A drone's pod has a removable front cover, opened whenever the battery is charged. On the port side, this part joins the cover to the fixed shell and holds its screws.

Positions run aft from the nose and up from the pod's base line.
- The joint lies at height 126, with room inside from 72 to 367 mm aft. Shell below and cover above are 1.5 mm thick.
- The pod's outer half-width at the joint grows from 61 mm at 80 aft to 102 mm at 364 aft, in a double curve.
- M4 cover screws enter square to the skin at 110 and 354 aft, height 133.
- Frames: one reaches up to height 109 at 124 to 128 aft. Another leaves 8 mm of depth inside the skin at 292 to 298 aft. A third starts at 367 aft.
- Air lifts the whole cover with about 30 N, shared by four screws.
- Threads must survive frequent opening.
- 40 a year.

The rim has to follow a double curve closely enough to be glued, and 40 a year don't pay for a mould, so it is printed in PA12.

It is a strip 4.2 mm thick that reaches 14 mm below the joint, where it is bonded to the shell, and 14 mm above it, where the cover rests. A 0.2 mm gap under the skin leaves room for glue. Its lower edge at height 112 clears the first frame. It runs from 80 to 364 mm aft, so it stops 3 mm short of the last one.

Each screw carries only about 8 N, so wear decides the thread. Brass M4 inserts, 6 mm long, are melted into 5 mm holes. The strip alone is too thin for them, so 10 mm bosses deepen it on the inside at both screws.

The model, in build123d:

```python
"""Port cover rim."""

import functools
import math
from build123d import *

BOND = 0.1
PORT, STARBOARD = SIDES = (1, -1)
WALL = 1.5
SEAM_Z = 80
DRAFT = math.tan(math.radians(2))
NOSE_X = -62
POD = [
    (0, 6, 94, 100, 2, 88, 2),
    (-6, 19, 92, 113, 2, 76, 2),
    (-20, 36, 88, 129, 2.1, 63, 2),
    (-45, 54, 82, 150, 2.2, 50, 2),
    (NOSE_X, 63, SEAM_Z, 161, 2.2, 44, 2.1),
    (-140, 87, SEAM_Z, 190, 2.4, 25, 2.3),
    (-220, 99, SEAM_Z, 205, 2.5, 16, 2.4),
    (-320, 105, SEAM_Z, 217, 2.7, 10, 2.5),
    (-420, 106, SEAM_Z, 225, 2.8, 8, 2.5),
    (-565, 106, SEAM_Z, 231, 3.1, 8, 2.5),
    (-940, 106, SEAM_Z, 231, 3.1, 8, 2.5),
]
TOP = [row[:5] for row in POD]
BOTTOM = [row[:3] + row[5:] for row in POD]
NOSE_SPIGOT = 10
COVER_Z, COVER_END = 126, -369
COVER_SCREW_X, COVER_SCREW_Z, RIM_LAP, RIM_T = (-110, -354), 133, 14, 4.4


def boss(d, start, end, mode=Mode.ADD):
    """A cylinder from point to point, in the part being built."""
    way = Vector(end) - Vector(start)
    add(Solid.make_cylinder(d / 2, way.length, Plane(Vector(start), z_dir=way)), mode=mode)


def bore(d, start, end):
    boss(d, start, end, Mode.SUBTRACT)


def steps(start, end, count):
    return [start + (end - start) * k / (count - 1) for k in range(count)]


def facing(origin, way, x_dir=None):
    """The place at origin whose z points that way."""
    return Plane(Vector(origin), x_dir=x_dir, z_dir=way).location


def spot(place, x=0, y=0, z=0):
    return (place * Pos(x, y, z)).position


def faired(rows, at):
    """The rows' values at a station, on a curve through them that never overshoots."""
    rates = [[(v - u) / (b[0] - a[0]) for u, v in zip(a, b)] for a, b in zip(rows, rows[1:])]
    inner = [[2 * p * q / (p + q) if p * q > 0 else 0 for p, q in zip(a, b)] for a, b in zip(rates, rates[1:])]
    slopes = [rates[0], *inner, rates[-1]]
    k = sum((at - row[0]) * (rows[-1][0] - rows[0][0]) > 0 for row in rows[1:-1])
    h = rows[k + 1][0] - rows[k][0]
    t = (at - rows[k][0]) / h
    return [(1 + 2 * t) * (1 - t) ** 2 * a + t * (1 - t) ** 2 * h * p + t * t * (3 - 2 * t) * b + t * t * (t - 1) * h * q
            for a, b, p, q in zip(rows[k], rows[k + 1], slopes[k], slopes[k + 1])][1:]


def curve(points):
    return Edge.make_spline(list(points), parameters=list(range(len(points))))


def loop(*runs):
    """A closed wire: a spline through each run of points, and lines between the runs."""
    edges = []
    for run, following in zip(runs, runs[1:] + runs[:1]):
        if len(run) > 1:
            edges.append(curve(run))
        if (Vector(run[-1]) - Vector(following[0])).length > 1e-6:
            edges.append(Edge.make_line(run[-1], following[0]))
    return Wire(edges)


def outside(rows, x, turn):
    """The point of a half body at x; turn runs from 0 (port rim) over the crown to pi."""
    half, rim, crown, n = faired(rows, x)
    c, s = math.cos(turn), abs(math.sin(turn))
    r = (abs(c) ** n + s ** n) ** (-1 / n)
    rise = (crown - rim) * r * s
    return Vector(x, (half - DRAFT * abs(rise)) * r * c, rim + rise)


def outward(rows, x, turn):
    along = outside(rows, x + 0.2, turn) - outside(rows, x - 0.2, turn)
    across = outside(rows, x, min(turn + 0.01, math.pi)) - outside(rows, x, max(turn - 0.01, 0))
    return across.cross(along).normalized() * math.copysign(1, rows[-1][3] - rows[-1][2])


def under(rows, x, turn, depth):
    """The point of that station which lies depth under the outer face."""
    n = outward(rows, x, turn)
    flat = Vector(0, n.Y, n.Z if math.sin(turn) > 1e-6 else 0)
    return outside(rows, x, turn) - flat * (depth / flat.length ** 2)


def turn_at(rows, x, z, depth=0):
    """The turn at which the port side, at that depth, passes height z."""
    low, high, rising = 0, math.pi / 2, rows[-1][3] > rows[-1][2]
    for _ in range(18):
        middle = (low + high) / 2
        low, high = (middle, high) if (under(rows, x, middle, depth).Z < z) == rising else (low, middle)
    return low


def flank(x, z, side=PORT):
    """The place on the pod's side at x and z, with its z pointing out of the skin."""
    rows = TOP if z > SEAM_Z else BOTTOM
    turn = turn_at(rows, x, z)
    turn = turn if side == PORT else math.pi - turn
    n = outward(rows, x, turn)
    return facing(outside(rows, x, turn), n, Vector(1, 0, 0) - n * n.X)


def arch(rows, x, depth=0, turns=(0, math.pi), count=25):
    return [under(rows, x, turn, depth) for turn in steps(*turns, count)]


def stations(front, rear, count):
    """Stations that stand closer toward the nose, where the lines bend most."""
    return [-root ** 2 for root in steps(math.sqrt(-front), math.sqrt(-rear), count)]


def shell(rows, xs, outer, inner, turns=lambda x: (0, math.pi), count=25):
    """The wall between two depths under a half body's face."""
    return Solid.make_loft([loop(arch(rows, x, outer, turns(x), count), arch(rows, x, inner, turns(x), count)[::-1]) for x in xs])


@functools.cache
def make_port_cover_rim():
    def lap(x):
        return turn_at(TOP, x, COVER_Z - RIM_LAP), turn_at(TOP, x, COVER_Z + RIM_LAP)

    with BuildPart() as part:
        add(shell(TOP, stations(NOSE_X - NOSE_SPIGOT - 8, COVER_END + 5, 14), WALL + 2 * BOND, WALL + RIM_T, lap, 9))
        for x in COVER_SCREW_X:
            at = flank(x, COVER_SCREW_Z)
            boss(10, spot(at, z=-WALL - 1), spot(at, z=-WALL - 8))
            bore(5, spot(at), spot(at, z=-WALL - 9))  # seat of an M4 heat-set insert
    return part.part


result = make_port_cover_rim()
```
